A pusher slides along this track and moves rubber rings (24 x 3 mm) from a store to a robot's guide. One is needed. Datum: left end, centre line, underside.

- Store axis x = 200, guide axis x = 282. Their blocks sit over a body 40 wide and 25 high. M6 screws enter the front at x = 200, 267 and 297, height 12.5, up to 15 deep.
- The blocks' undersides roof the track: one ring passes, a second never.
- Pusher 25 wide. Its rod runs 5 above the sliding face, with a nut 10 across flats travelling from x = 50 to 155.
- Cylinder foot: axis 20 above its sole, upright's front face at x = 17, M5 screws at (5, ±16). Nose 16 across, to x = 32, with a nut 22 across flats. The foot must stand square to the track.
- M5 screws from below at (55, 0), (250, 0) and (174, ±11), up to 13 deep.
- A piston tip, 15 across, drops 15 below the ring.

Rubber and pusher must slide dry, so I mill this from black acetal bar. Top, bed, groove and foot step are cut in one set-up, because their relative heights decide whether it works.

The groove is 4 mm deep: a 3 mm ring passes and the second is held. At 25.4 mm wide it guides the pusher with 0.4 mm of play. The bed lies at 21 mm and the step at 6, which puts the rod at 26, the required 5 above the bed.

The nut's corners reach 5.8 mm from the rod's axis, so a track 2 mm deep takes them. It is interrupted under the store, where the rings need a full floor.

At the guide, a half-round seat stops the ring 0.3 mm past the axis, and a 16 mm through hole takes the piston's tip. Two lugs beside the nose nut square up the foot. The foot's screws pass in slots open to the flanks.

The model, in build123d:

```python
"""Channel."""

from math import copysign, radians, tan
from build123d import *

CORE = {4: 3.3, 5: 4.2, 6: 5}  # tap drills
CLEAR = {4: 4.5, 5: 5.5, 6: 6.6}  # ISO 273 medium
DRILL_POINT = 118
LEAD_IN = 1
EDGE = 0.5
GASKET_D = 24
MIDDLE_BAR_X = 174
CHANNEL_SCREW_X, BAR_SCREW_Y = (55, 250), 11  # M5 from below
M5_TAPPED, M5_DRILLED = 14.5, 16
MAGAZINE_X, RECEIVER_X = 200, 282
CHANNEL_L, CHANNEL_W, CHANNEL_H = 303, 40, 25
STEP_H, BED_X = 6, 24  # the cylinder's foot stands on a step, milled in one set-up with the bed
GROOVE_W, GATE, WALLS_X = 25.4, 4, 118  # the gate passes one gasket and holds back the second
BED = CHANNEL_H - GATE
TRACK_W, TRACK_DEPTH = 12, 2  # pusher and gasket ride on the two lands beside it; the rod's nut turns and runs in it
TRACK_END, TRACK_X = 156, MAGAZINE_X + 20  # between these the stack stands on a full floor
TRACKS = [(BED_X, TRACK_END), (TRACK_X, RECEIVER_X)]
FURROW_W, FURROW_DEPTH = 3, 0.5  # along the middle of the second track
SEAT_PLAY = 0.3  # the seat stops a gasket so far past the guide's axis
SEAT_X = RECEIVER_X + GASKET_D / 2 + SEAT_PLAY - GROOVE_W / 2
RELIEF_D = 16  # under the seat, for the tip of the pump's piston
BITE_X, BITE_R = 17, 17.5  # room for the cylinder's nose
LUG_IN, LUG_OUT, LUG_TOP, LUG_R = 9, 14, 16, 5.5  # two lugs under the nose nut set the foot square to the groove
SIDE_SCREW_Z, SIDE_SCREW_PITCH = 12.5, 30
M6_TAPPED, M6_DRILLED = 17, 20
BRACKET_X = 17
FOOT_HOLE = 12
FOOT_HOLE_Y = 16


def half_section(points, plane=Plane.XZ):
    """A closed outline to revolve or extrude."""
    with BuildSketch(plane) as outline:
        with BuildLine():
            Polyline(*points, close=True)
        make_face()
    return outline.sketch


def tapped_hole(size, tapped, drilled):
    """What a blind tapped hole takes away below z = 0, with the drill's point."""
    core = CORE[size] / 2
    point = core / tan(radians(DRILL_POINT / 2))
    with BuildPart() as hole:
        revolve(half_section([(0, 0), (size / 2, 0), (size / 2, -tapped), (core, -tapped), (core, -drilled), (0, -drilled - point)]), Axis.Z)
    return hole.part


FOOT_HOLES = [(BRACKET_X - FOOT_HOLE, y) for y in (-FOOT_HOLE_Y, FOOT_HOLE_Y)]
CHANNEL_HOLES = [(x, 0) for x in CHANNEL_SCREW_X]
MIDDLE_HOLES = [(MIDDLE_BAR_X, y) for y in (-BAR_SCREW_Y, BAR_SCREW_Y)]
RECEIVER_SCREWS = (-SIDE_SCREW_PITCH / 2, SIDE_SCREW_PITCH / 2)
SIDE_HOLES = [MAGAZINE_X] + [RECEIVER_X + x for x in RECEIVER_SCREWS]

m5, m6 = tapped_hole(5, M5_TAPPED, M5_DRILLED), tapped_hole(6, M6_TAPPED, M6_DRILLED)
with BuildPart() as channel:
    Box(CHANNEL_L, CHANNEL_W, CHANNEL_H, align=(Align.MIN, Align.CENTER, Align.MIN))
    # open bed, then the groove, whose round end is the gasket's seat
    with BuildSketch(Plane.XY.offset(BED)) as groove:
        Rectangle(WALLS_X, CHANNEL_W, align=(Align.MIN, Align.CENTER))
        with Locations((WALLS_X, 0)):
            Rectangle(SEAT_X - WALLS_X, GROOVE_W, align=(Align.MIN, Align.CENTER))
        with Locations((SEAT_X, 0)):
            Circle(GROOVE_W / 2)
        chamfer([v for v in groove.vertices() if abs(v.X - WALLS_X) < EDGE and abs(v.Y) < GROOVE_W / 2 + EDGE], LEAD_IN)
    extrude(amount=GATE, mode=Mode.SUBTRACT)
    # track and furrow
    with BuildSketch(Plane.XY.offset(BED)):
        for start, end in TRACKS:
            SlotCenterPoint(((start + end) / 2, 0), (end, 0), TRACK_W)
    extrude(amount=-TRACK_DEPTH, mode=Mode.SUBTRACT)
    with BuildSketch(Plane.XY.offset(BED - TRACK_DEPTH)):
        SlotCenterPoint(((TRACK_X + RECEIVER_X) / 2, 0), (RECEIVER_X, 0), FURROW_W)
    extrude(amount=-FURROW_DEPTH, mode=Mode.SUBTRACT)
    # bite for the cylinder's nose, down to the lugs
    with BuildSketch(Plane.XY.offset(LUG_TOP)):
        Rectangle(BED_X, CHANNEL_W, align=(Align.MIN, Align.CENTER))
        with Locations((BITE_X, 0)):
            Circle(BITE_R)
    extrude(amount=CHANNEL_H, mode=Mode.SUBTRACT)
    # step for the foot, whose upright bears on the lugs' ends; the nose nut hangs between them
    with BuildSketch(Plane.XY.offset(STEP_H)) as step:
        Rectangle(BED_X, 2 * CHANNEL_W, align=(Align.MIN, Align.CENTER))
        with Locations((BRACKET_X, 0)):
            Rectangle(BED_X, 2 * LUG_OUT, align=(Align.MIN, Align.CENTER), mode=Mode.SUBTRACT)
        fillet([v for v in step.vertices().group_by(Axis.X)[-1] if abs(v.Y) < CHANNEL_W / 2], LUG_R)
        SlotCenterPoint((BRACKET_X, 0), (BED_X, 0), 2 * LUG_IN)
    extrude(amount=CHANNEL_H, mode=Mode.SUBTRACT)
    # the foot's screws pass in slots that are open to the flanks
    with BuildSketch():
        for x, y in FOOT_HOLES:
            SlotCenterPoint((x, copysign(CHANNEL_W / 2, y)), (x, y), CLEAR[5])
    extrude(amount=STEP_H, mode=Mode.SUBTRACT)
    with Locations((RECEIVER_X, 0)):
        Hole(RELIEF_D / 2)
    with Locations(*[Location((x, y, 0), (180, 0, 0)) for x, y in CHANNEL_HOLES + MIDDLE_HOLES]):
        add(m5, mode=Mode.SUBTRACT)
    with Locations(*[Location((x, -CHANNEL_W / 2, SIDE_SCREW_Z), (90, 0, 0)) for x in SIDE_HOLES]):
        add(m6, mode=Mode.SUBTRACT)

result = channel.part
```
